Inside a robot's wrist a thin drive turns a right angle at 1:1. The gear meshes with a second copy of itself, so each robot takes two and we need 600 a year.

Datum is the point where the two axes cross. On this gear's axis:

- Shaft: 12 mm, with a 4 x 4 x 36 key centred at 55 mm.
- Needle bearing, 22 mm bore, from 27 to 43 mm.
- Ball bearing, 20 mm bore, from 68 to 75 mm. A loose spacer lies between the two.
- A tube's end stands at 79 mm.

A larger pair of mitre gears surrounds this one, and its teeth begin 32 mm from the datum. On one of the two copies a 17 mm washer and an M6 screw head, 9 mm high together, press on the front face and must stay short of the datum.

Peak torque 14 N m, limited by the drive, reversing; 2,660 rpm; grease.

The teeth must stay inside a 32 mm sphere. Fifteen teeth of module 2.5 put their outer ends 26.5 mm from the crossing point, and the face is 8.5 mm wide.

At 14 N m the force at mid-face is about 900 N. Contact stress is then about 1,040 MPa before load factors, which is high for so small a gear. Only a hard case will carry it: 16MnCr5, turned, the straight teeth milled, then case hardened. Hardening warps the hub, so its bearing seats are ground and its bore is honed afterwards. A gear shop then laps the two copies as a pair.

Gear and hub are one piece. A 25 mm shoulder at 27 mm stops the needle bearing. The hub is 22.01 mm there, then 20.01 mm for spacer and ball bearing, and ends at 76 mm. Over the keyway 2.3 mm of wall remain at its middle, and 2.05 mm at its corners.

The front face lies at 15.5 mm, sunk behind the inner ends of the teeth. It gives the washer a 20 mm flat and keeps the screw's head 6.5 mm from the datum.

The model, in CadQuery:

```python
"""Small mitre gear."""

import math
import cadquery as cq

LEAD_IN = 0.5
KEY_WIDTH, KEY_HEIGHT, KEY_SUNK = 4, 4, 2.5  # DIN 6885, by the shaft's diameter
TIGHT = 0.012

NEEDLE_BEARING = (22, 34, 16)
B6804 = (20, 32, 7)
FLANGE_END = 12
SMALL_SPAN = (15.5, 76)
MODULE, TEETH, FACE = 2.5, 15, 8.5
MITRE_PRESSURE = 20
ADDENDUM = 0.9
DEDENDUM = 1.1
MITRE_BACKLASH = 0.04  # off each tooth
NEST_START = 27
NEEDLE_END = NEST_START + NEEDLE_BEARING[2]
CONE_LENGTH = MODULE * TEETH / math.sqrt(2)


def on_cone(distance, height):
    """(radius, z) at a distance from the apex and a height over the pitch cone, in modules."""
    over = height * MODULE * distance / CONE_LENGTH
    return (distance + over) / math.sqrt(2), (distance - over) / math.sqrt(2)


def mitre_flank(height):
    """The ray from the apex along one flank of the gap on +x, at a height over the pitch cone: a spherical involute."""
    pitch = math.pi / 4
    base = math.asin(math.sin(pitch) * math.cos(math.radians(MITRE_PRESSURE)))
    cone = pitch + math.atan(height * MODULE / CONE_LENGTH)

    def involute(angle):
        if angle <= base:
            return 0
        return math.acos(math.cos(angle) / math.cos(base)) / math.sin(base) - math.acos(math.tan(base) / math.tan(angle))

    half = (math.pi / 2 + MITRE_BACKLASH / MODULE) / TEETH + involute(cone) - involute(pitch)
    return cq.Vector(math.sin(cone) * math.cos(half), math.sin(cone) * math.sin(half), math.cos(cone))


def mitre_gaps():
    """The gaps, which run toward the apex; a tooth lies on +x."""
    rays = [mitre_flank(-DEDENDUM + (DEDENDUM + ADDENDUM + 0.3) * k / 12) for k in range(13)]
    sections = []
    for distance in (CONE_LENGTH - FACE - 1, CONE_LENGTH + 0.5):
        left = [ray * (distance * math.sqrt(2) / (ray.x + ray.z)) for ray in rays]
        right = [cq.Vector(p.x, -p.y, p.z) for p in left[::-1]]
        sections.append(
            cq.Wire.assembleEdges(
                [
                    cq.Edge.makeSpline(left),
                    cq.Edge.makeLine(left[-1], right[0]),
                    cq.Edge.makeSpline(right),
                    cq.Edge.makeLine(right[-1], left[0]),
                ]
            )
        )
    gap = cq.Solid.makeLoft(sections, True)
    return cq.Workplane("XY").newObject(
        [gap.rotate(cq.Vector(0, 0, 0), cq.Vector(0, 0, 1), 360 * (k + 0.5) / TEETH) for k in range(TEETH)]
    )


# The blank, as (radius, z) from the tips of the teeth at the toe, along the hub and back through the bore
start, end = SMALL_SPAN
toe = on_cone(CONE_LENGTH - FACE, ADDENDUM)
heel = on_cone(CONE_LENGTH, ADDENDUM)
root = on_cone(CONE_LENGTH, -DEDENDUM - 0.2)
collar = 25 / 2
needle_seat = (NEEDLE_BEARING[0] + TIGHT) / 2
ball_seat = (B6804[0] + TIGHT) / 2
bore = FLANGE_END / 2

blank = (
    cq.Workplane("XZ")
    .polyline(
        [
            toe,
            heel,
            root,
            (collar, root[1]),
            (collar, NEST_START - LEAD_IN),
            (collar - LEAD_IN, NEST_START),
            (needle_seat, NEST_START),
            (needle_seat, NEEDLE_END - 1 - LEAD_IN),
            (needle_seat - LEAD_IN, NEEDLE_END - 1),
            (ball_seat, NEEDLE_END - 1),
            (ball_seat, end - LEAD_IN),
            (ball_seat - LEAD_IN, end),
            (bore, end),
            (bore, start),
            (sum(toe) - start, start),
        ]
    )
    .close()
    .revolve(360, (0, 0, 0), (0, 1, 0))
)

keyway_top = bore + KEY_HEIGHT - KEY_SUNK + 0.2
keyway = (
    cq.Workplane("XY", origin=(0, 0, start - 1))
    .box(keyway_top, KEY_WIDTH, end - start + 1, centered=(False, True, False))
)

result = blank.cut(keyway).cut(mitre_gaps())
```
